Rear half of an implant gun's cartridge carrier. Datum in mm: drum axis, rear face z = 0, z forward, x toward the plunger; gun's "down" heads −132°.

- Drum: 54 diameter, room z 2.3 to 16.3, enters from −x; the chamber in use stays visible.
- Plunger: 2.2 diameter at (24, 0); its carriage hits z −17 with 80 N.
- Gun's nose: taper socket round the plunger, 9 at z 0, 8.4 at z −17. Below, a gap reaching 3 left of the plunger's axis, with M3 screw 12.4 down at z −12.8, cast dowel (2.75 at its tip, 2.9 at its root) 10 down at z −3.5.
- Front plate: 2.3 thick; a rail inside the rim, −72° to −38°, reaches back to z 12.9; holes 3.2 at (0, ±34.7), 2.4 at radius 29.5, −18° and 25°.
- Release tab: 21.6 wide, level with the rear wall; its spring has 2 mm holes at (15.6, ±5). Stop its pip (x −16.5) at z −6.5.
- Indexing leaf: 2.5 rivet at radius 28.4, −58°, z 8.5.

Knock: 100 N rearward at x −32. Wet. 10,000 yearly.

So many seats in one piece call for a casting. Zinc, cast along the drum's axis, needs no slides: the bridge that stops the tab stands over the tab's slot, so the die reaches its underside through the slot. The piece is drilled in one jig and chromed.

A 2.3 mm plate carries rim covers with a 10 mm window at the firing chamber. Three ribs at radius 27.15 mm guide the drum with 0.15 mm play. Cast studs fit the front plate's four holes and the tab spring's two, and are spun over, which saves screws.

The round shank fills the nose socket. The knock puts 100 × 56 = 5.6 N·m on it; at 9 mm diameter that is 78 MPa, and the plate is 0.8 mm thicker there. A 3 mm tongue below takes screw and dowel. The shank is cored 4 mm wide and ends in a cone that leads the plunger into a 2.3 mm guide, about 7.6 mm long.

The leaf's rivet is countersunk from outside, through a flat seat.

The part in FreeCAD (millimetres):

```python
"""Holder rear."""

import FreeCAD as App
import Part
from FreeCAD import Vector
from math import acos, asin, atan2, cos, degrees, dist, hypot, radians, sin, sqrt, tan

ROOT_R = 0.4
DRAFT = 2
NOSE_SCREW = (103.4, -12.4)
SCREW_HOLE = 3.4
DOWEL_AT = (112.7, -10)
DOWEL_D = 3
PIVOT = (80.7, -15.8)
SQUEEZE = 15
DRIVE_AT = (-28, -68.8)
FULCRUM = (39, -58.5)
LONG_ARM = 61
SHORT_ARM = 19.2
SHORT_ARM_ANGLE = 152.5
LOWER_LINK = 15.5
UPPER_LINK = 18
SLIDER_FRONT = 10
HOLDER_X, HOLDER_ANGLE, PITCH_R = 116.2, 42, 24
PLATE_R, PLATE_T, GAP, RIM_R, WINDOW, HOLDER_DRAFT = 32, 2.3, 14, 29.8, 10, 1
POSTS = [(0, 34.7), (0, -34.7)]
HOLDER_POST_D, POST_WEB_D, STUD_D, STUD_HEAD = 6.5, 5, 3.2, (5.4, 1.2)
COVER_FROM = -7  # the rim covers reach past the posts and prop the front plate's free side
BACKING_FROM, BACKING_HALF, BACKING_T = 21, 15, 0.8  # the plate is thicker round the shank, across the window
GUIDE_RIBS, GUIDE_RIB_D, NEST_R = (-18, 25, 75), 3.4, 27.15  # these ribs and two rails beside the leaf, one here and one on the front plate, guide the drum
RIB_STUD_R, RIB_STUD_D, RIB_STUD_HEAD = 29.5, 2.4, (3.6, 0.8)  # the ribs beside the window tie the front plate down at the needle
ARROWS, ARROW_R, ARROW_H = (48, -52), 28.5, 0.6
SHANK_D, SHANK_DRAFT, SHANK_CORE, GUIDE_D, TONGUE_T, TONGUE_REACH = 9, 1, (4, 11), 2.3, 3, 16.3
SLOT_END, SLOT_HALF, MOUTH_AT, MOUTH_HALF = 12.5, 11.2, -23, 13
BRIDGE_FROM, BRIDGE_TO, BRIDGE_H, BRIDGE_T = -18, -7, 8.4, 1.9
KEY_FROM = -72
KEY_TO = -38
REAR_RAIL_H = 2.5
TAB_SPRING_T = 0.35
ANCHOR_STUDS = [(15.6, 5), (15.6, -5)]
PEG_D, PEG_HEAD = 2, (3.2, 0.8)
LEAF_ANGLE, LEAF_Z, SEAT_R, SEAT_TOP = -58, 8.5, 28.3, 12.4
LEAF_RIVET_HOLE = 2.6
LEAF_RIVET_SINK = 4.6


def slope(angle):
    return tan(radians(angle))


def polar(length, angle, start=(0, 0)):
    return (start[0] + length * cos(radians(angle)), start[1] + length * sin(radians(angle)))


def heading(a, b):
    return degrees(atan2(b[1] - a[1], b[0] - a[0]))


def turned(point, angle, origin=(0, 0)):
    return polar(hypot(*point), heading((0, 0), point) + angle, origin)


def linkage(squeeze):
    """The slider pin at a trigger angle."""
    drive = turned(DRIVE_AT, -squeeze, PIVOT)
    span = dist(drive, FULCRUM)
    short = heading(FULCRUM, drive) - degrees(acos((span**2 + SHORT_ARM**2 - LOWER_LINK**2) / (2 * span * SHORT_ARM)))
    lever = (short - SHORT_ARM_ANGLE) % 360
    tip = polar(LONG_ARM, lever, FULCRUM)
    return (tip[0] + sqrt(UPPER_LINK**2 - tip[1] ** 2), 0)


SLIDER_AT = linkage(0)
STROKE = linkage(SQUEEZE)[0] - SLIDER_AT[0]
SHANK_END = SLIDER_AT[0] + STROKE + SLIDER_FRONT
SHANK_LENGTH = HOLDER_X - SHANK_END
FRONT_Z = PLATE_T + GAP
RIB_STUDS = [polar(RIB_STUD_R, angle) for angle in GUIDE_RIBS[:2]]
SEAT_LEAN = (LEAF_Z - PLATE_T) * slope(HOLDER_DRAFT)
SEAT = App.Placement(Vector(0, 0, 0), App.Rotation(Vector(0, 0, 1), LEAF_ANGLE + 90)) * App.Placement(
    Vector(0, -SEAT_R - SEAT_LEAN, LEAF_Z), App.Rotation(Vector(1, 0, 0), HOLDER_DRAFT - 90)
)  # x toward the window, z inward
SEAT_WALL = PLATE_R - LEAF_Z * slope(HOLDER_DRAFT) - SEAT_R - SEAT_LEAN


def spin(piece, angle):
    """A piece turned about the z axis."""
    return piece.rotated(Vector(0, 0, 0), Vector(0, 0, 1), angle)


def joined(body, *pieces):
    """A body with touching pieces fused on, one by one."""
    for piece in pieces:
        body = body.fuse(piece).Solids[0].removeSplitter()
    return body


def nearest(body, point):
    """The edge whose centre is nearest to a point."""
    return min(body.Edges, key=lambda edge: edge.CenterOfMass.distanceToPoint(Vector(*point)))


def middle(edge):
    """The point halfway along an edge."""
    return edge.valueAt(edge.getParameterByLength(edge.Length / 2))


def wire(start, *steps):
    """A wire of lines [end] and arcs [middle, end]."""
    edges = []
    at = Vector(*start)
    for step in steps:
        points = [at] + [Vector(*point) for point in step]
        curve = Part.Arc(*points) if len(step) == 2 else Part.LineSegment(*points)
        edges.append(curve.toShape())
        at = points[-1]
    return Part.Wire(edges)


def drafted(outline, height, draft):
    """A solid with drafted sides, from a function that gives its outline at an inset."""
    top = outline(abs(height) * slope(draft)).translated(Vector(0, 0, height))
    return Part.makeLoft([outline(0), top], True, True)


def block(x, y, z, height, draft):
    """A block with drafted sides, from its x and y ranges at z."""

    def outline(inset):
        x1, x2, y1, y2 = x[0] + inset, x[1] - inset, y[0] + inset, y[1] - inset
        return Part.makePolygon([Vector(*p) for p in ((x1, y1), (x2, y1), (x2, y2), (x1, y2), (x1, y1))])

    return drafted(outline, height, draft).translated(Vector(0, 0, z))


def mirrored(corners):
    return corners + [(x, -y, radius) for x, y, radius in reversed(corners)]


def prism(corners, height):
    """An upright prism from corners (x, y, radius)."""
    points = [Vector(x, y, 0) for x, y, radius in corners]
    body = Part.Face(Part.makePolygon(points + points[:1])).extrude(Vector(0, 0, height))
    for x, y, radius in corners:
        if radius:
            body = body.makeFillet(radius, [nearest(body, (x, y, height / 2))])
    return body


def rounded(length, width, radius, height, draft):
    """A drafted bar on a rectangle with rounded corners."""
    x, y = length / 2 - radius, width / 2 - radius

    def outline(inset):
        r = radius - inset
        steps = []
        for centre, angle in (((x, y), 0), ((-x, y), 90), ((-x, -y), 180), ((x, -y), 270)):
            steps.append([polar(r, angle, centre)])
            steps.append([polar(r, angle + 45, centre), polar(r, angle + 90, centre)])
        return wire((x + r, -y), *steps)

    return drafted(outline, height, draft)


def disc_end(start, half, radius, height, draft):
    """A drafted disc's end beyond x = start, cut to a width."""
    disc = spin(Part.makeCone(radius, radius - height * slope(draft), height), 180)
    return disc.common(block((start, 2 * PLATE_R), (-half, half), 0, height, draft))


def in_holder(piece):
    """A piece drawn round the shank's axis, with x along the gun's y and y along its z, in the holder's frame."""
    return spin(piece, 90 - HOLDER_ANGLE).translated(Vector(PITCH_R, 0, 0))


def shank():
    """The holder's tapered shank, round its own axis."""
    r = SHANK_D / 2
    cone = Part.makeCone(r - SHANK_LENGTH * slope(SHANK_DRAFT), r, SHANK_LENGTH, Vector(0, 0, -SHANK_LENGTH))
    return spin(cone, heading((0, 0), (-r, -TONGUE_T / 2)))  # the seam is inside the tongue


def revolved(profile):
    """A round piece from its (radius, z) outline."""
    points = [Vector(r, 0, z) for r, z in profile]
    return Part.Face(Part.makePolygon(points + points[:1])).revolve(Vector(0, 0, 0), Vector(0, 0, 1), 360)


def lug(inset):
    """The outline of a lug, from inside the disc to the middle of its post."""
    post_y, r, corner = POSTS[0][1], HOLDER_POST_D / 2, 2
    lug_y = sqrt((PLATE_R + corner) ** 2 - (r + corner) ** 2)
    x, y = [c * (PLATE_R - inset) / (PLATE_R + corner) for c in (r + corner, lug_y)]
    centre = (r + corner, lug_y)
    bend = polar(corner + inset, heading((0, 0), centre) / 2 + 180, centre)
    side = r - inset
    return wire(
        (x, y),
        [bend, (side, lug_y)],
        [(side, post_y)],
        [(-side, post_y)],
        [(-side, lug_y)],
        [(-bend[0], bend[1]), (-x, y)],
        [(x, y)],
    )


def holder_plate():
    """The plate, a disc with two lugs, and a rim all round it."""
    lean = slope(HOLDER_DRAFT)
    disc = revolved(
        [
            (0, 0),
            (PLATE_R, 0),
            (PLATE_R - FRONT_Z * lean, FRONT_Z),
            (RIM_R + FRONT_Z * lean, FRONT_Z),
            (RIM_R + PLATE_T * lean, PLATE_T),
            (0, PLATE_T),
        ]
    )
    upper = drafted(lug, PLATE_T, HOLDER_DRAFT)
    return joined(spin(disc, 180), upper, spin(upper, 180))


def post(at, diameter, seam):
    """A drafted post, with its seam at an angle where it is buried."""
    r = diameter / 2
    cone = Part.makeCone(r, r - FRONT_Z * slope(HOLDER_DRAFT), FRONT_Z, Vector(*at))
    return cone.rotated(Vector(*at), Vector(0, 0, 1), seam)


def stud(diameter, length, head):
    """A cast stud through `length` of the other piece, spun over into a low head."""
    r, head_r, height = diameter / 2, head[0] / 2, head[1]
    top, rise = length + height, height - 0.62
    crown_r = (head_r**2 + rise**2) / (2 * rise)
    half = asin(head_r / crown_r) / 2
    profile = wire(
        (0, 0, 0),
        [(r, 0, 0)],
        [(r, 0, length)],
        [(head_r, 0, length)],
        [(head_r, 0, length + 0.62)],
        [(crown_r * sin(half), 0, top - crown_r * (1 - cos(half))), (0, 0, top)],
        [(0, 0, 0)],
    )
    return Part.Face(profile).revolve(Vector(0, 0, 0), Vector(0, 0, 1), 360)


def drum_rail(inset):
    """The outline of a rail beside the indexing leaf: it guides the drum and keeps it off the leaf's rivet."""
    corner = 0.8
    lean = degrees(asin(corner / (NEST_R + corner)))
    ends = []
    for angle, side in ((KEY_FROM, 1), (KEY_TO, -1)):
        centre = polar(NEST_R + corner, angle + side * lean)
        ends.append(
            (
                polar(inset, angle + side * 90, polar(RIM_R + 1, angle)),
                polar(corner - inset, angle - side * 90, centre),
                polar(corner - inset, angle - side * (135 - lean / 2), centre),
                polar(NEST_R + inset, angle + side * lean),
            )
        )
    (outer_1, side_1, bend_1, inner_1), (outer_2, side_2, bend_2, inner_2) = ends
    return wire(
        outer_1,
        [side_1],
        [bend_1, inner_1],
        [polar(NEST_R + inset, (KEY_FROM + KEY_TO) / 2), inner_2],
        [bend_2, side_2],
        [outer_2],
        [outer_1],
    )


def bridge_room():
    """The room under the tab stop."""
    return block((-PLATE_R, PLATE_R), (-SLOT_HALF, SLOT_HALF), 0, -(BRIDGE_H - BRIDGE_T), DRAFT)


def in_rib_corner(edge):
    """Whether an edge is an upright one between a guide rib and the rim."""
    at = edge.CenterOfMass
    return (
        edge.BoundBox.ZLength > GAP / 2
        and abs(hypot(at.x, at.y) - RIM_R) < 0.3
        and any(dist((at.x, at.y), polar(RIM_R, angle)) < GUIDE_RIB_D for angle in GUIDE_RIBS)
    )


def at_rim_root(edge):
    """Whether an edge is at the foot of the rim's inside or of a guide rib."""
    at = middle(edge)
    return abs(at.z - PLATE_T) < 0.01 and at.x > 0 and NEST_R < hypot(at.x, at.y) < RIM_R + 0.1


def at_shank_root(edge):
    """Whether an edge is where the shank or the tongue meets the plate."""
    at = middle(edge)
    return abs(at.z) < 0.01 and SLOT_END + 0.5 < at.x < RIM_R and abs(at.y) < TONGUE_REACH


def at_backing_root(edge):
    """Whether an edge is where the shank or the tongue meets the backing."""
    at = middle(edge)
    return (
        abs(at.z + BACKING_T) < 0.01
        and at.x > BACKING_FROM + 0.1
        and abs(at.y) < BACKING_HALF - 0.5
        and hypot(at.x, at.y) < PLATE_R - 1
    )


def filleted(body, radius, wanted):
    """A body with the wanted edges filleted."""
    return body.makeFillet(radius, [edge for edge in body.Edges if wanted(edge)])


def holder_rear_casting():
    part = holder_plate()
    # Slot for the release tab
    part = part.cut(
        prism(
            mirrored([(SLOT_END, SLOT_HALF, 0.3), (MOUTH_AT, SLOT_HALF, 0.6), (MOUTH_AT, MOUTH_HALF, 1), (-2 * PLATE_R, MOUTH_HALF, 0)]),
            FRONT_Z,
        )
    )
    # Rim covers with the sighting window between them, ribs that guide the drum, and posts
    lean = PLATE_T * slope(HOLDER_DRAFT)
    window_half = WINDOW / 2 + lean
    part = part.cut(block((0, 2 * PLATE_R), (-window_half, window_half), PLATE_T, GAP + 1, -HOLDER_DRAFT))
    part = part.cut(
        block((-2 * PLATE_R, COVER_FROM + lean), (-2 * PLATE_R, 2 * PLATE_R), PLATE_T, GAP + 1, -HOLDER_DRAFT)
    )
    rib_length = PLATE_R - NEST_R - 0.2
    rib = rounded(rib_length, GUIDE_RIB_D, 1.2, FRONT_Z, HOLDER_DRAFT).translated(Vector(NEST_R + rib_length / 2, 0, 0))
    for angle in GUIDE_RIBS:
        part = joined(part, spin(rib, angle))
    part = filleted(part, 0.6, in_rib_corner)
    part = filleted(part, ROOT_R, at_rim_root)
    webs = [(0, side * (RIM_R + POST_WEB_D / 2 - 0.2)) for side in (1, -1)]
    for at in POSTS:
        part = joined(part, post(at, HOLDER_POST_D, heading(at, (0, 0))))
    for at in webs:
        part = joined(part, post(at, POST_WEB_D, heading((0, 0), at)))
    # Flat seat for the indexing leaf, and the rail behind it
    seat = disc_end(SEAT_R, 11, RIM_R + 1.2, SEAT_TOP - PLATE_T, HOLDER_DRAFT).translated(Vector(0, 0, PLATE_T))
    part = joined(part, spin(seat, LEAF_ANGLE))
    rail = drafted(drum_rail, REAR_RAIL_H, DRAFT).translated(Vector(0, 0, PLATE_T))
    part = joined(part, rail)
    rail_foot = (*polar(NEST_R, (KEY_FROM + KEY_TO) / 2), PLATE_T)
    part = part.makeFillet(ROOT_R, [nearest(part, rail_foot)])
    # Tab stop: a bridge behind the slot
    bridge_half = SLOT_HALF + BRIDGE_T
    bridge = block((BRIDGE_FROM, BRIDGE_TO), (-bridge_half, bridge_half), 0, -BRIDGE_H, DRAFT)
    bridge = filleted(
        bridge, 1, lambda edge: edge.CenterOfMass.z < 0.01 - BRIDGE_H and abs(edge.CenterOfMass.y) > SLOT_HALF
    )
    part = joined(part, bridge.cut(bridge_room()))
    # Arrows that show which way the drum turns
    arrow = prism(
        [(x, y, 0) for x, y in [(0, 4.5), (-1.8, 1), (-0.7, 1), (-0.7, -4), (0.7, -4), (0.7, 1), (1.8, 1)]], ARROW_H
    ).translated(Vector(ARROW_R, 0, -ARROW_H))
    for angle in ARROWS:
        part = joined(part, spin(arrow, angle))
    # Shank, and the retaining tongue that the nose screw passes through
    tongue = rounded(TONGUE_REACH - SHANK_D / 4, TONGUE_T, 0.5, -SHANK_LENGTH, SHANK_DRAFT).translated(
        Vector(-(SHANK_D / 4 + TONGUE_REACH) / 2, -TONGUE_T / 2, 0)
    )
    for piece in (shank(), tongue):
        part = joined(part, in_holder(piece))
    part = filleted(part, ROOT_R, at_shank_root)
    backing = disc_end(BACKING_FROM, BACKING_HALF, PLATE_R - 0.5, BACKING_T, DRAFT)
    part = joined(part, backing.rotated(Vector(0, 0, 0), Vector(1, 0, 0), 180))
    part = filleted(part, ROOT_R, at_backing_root)
    # The shank's core ends in a cone that leads the plunger into its guide
    core_r, depth = SHANK_CORE[0] / 2, SHANK_CORE[1]
    core = revolved([(0, 0), (core_r, 0), (core_r - depth * slope(DRAFT), depth), (GUIDE_D / 2 - 0.15, depth + 1), (0, depth + 1)])
    part = part.cut(core.translated(Vector(PITCH_R, 0, -SHANK_LENGTH)))
    for at in POSTS:
        part = joined(part, stud(STUD_D, PLATE_T, STUD_HEAD).translated(Vector(*at, FRONT_Z)))
    for at in RIB_STUDS:
        part = joined(part, stud(RIB_STUD_D, PLATE_T, RIB_STUD_HEAD).translated(Vector(*at, FRONT_Z)))
    for at in ANCHOR_STUDS:
        peg = stud(PEG_D, TAB_SPRING_T, PEG_HEAD).rotated(Vector(0, 0, 0), Vector(1, 0, 0), 180)
        part = joined(part, peg.translated(Vector(*at, 0)))
    return part


TONGUE_HOLES = [(NOSE_SCREW, SCREW_HOLE), (DOWEL_AT, DOWEL_D)]

part = holder_rear_casting()
part = part.cut(Part.makeCylinder(GUIDE_D / 2, SHANK_LENGTH + FRONT_Z, Vector(PITCH_R, 0, -SHANK_LENGTH)))
for at, diameter in TONGUE_HOLES:
    hole = Part.makeCylinder(diameter / 2, TONGUE_T, Vector(at[1], -TONGUE_T, at[0] - HOLDER_X), Vector(0, 1, 0))
    part = part.cut(in_holder(hole))

# Countersunk hole for the leaf's rivet, from the outside of the rim
hole_r, sink_r, reach = LEAF_RIVET_HOLE / 2, LEAF_RIVET_SINK / 2, SEAT_WALL + 1
rivet_hole = revolved([(0, -reach), (sink_r, -reach), (sink_r, 0), (hole_r, sink_r - hole_r), (hole_r, reach), (0, reach)])
rivet_hole.Placement = SEAT * App.Placement(Vector(0, 0, -SEAT_WALL), App.Rotation())
part = part.cut(rivet_hole)

result = part
Part.show(result)
```
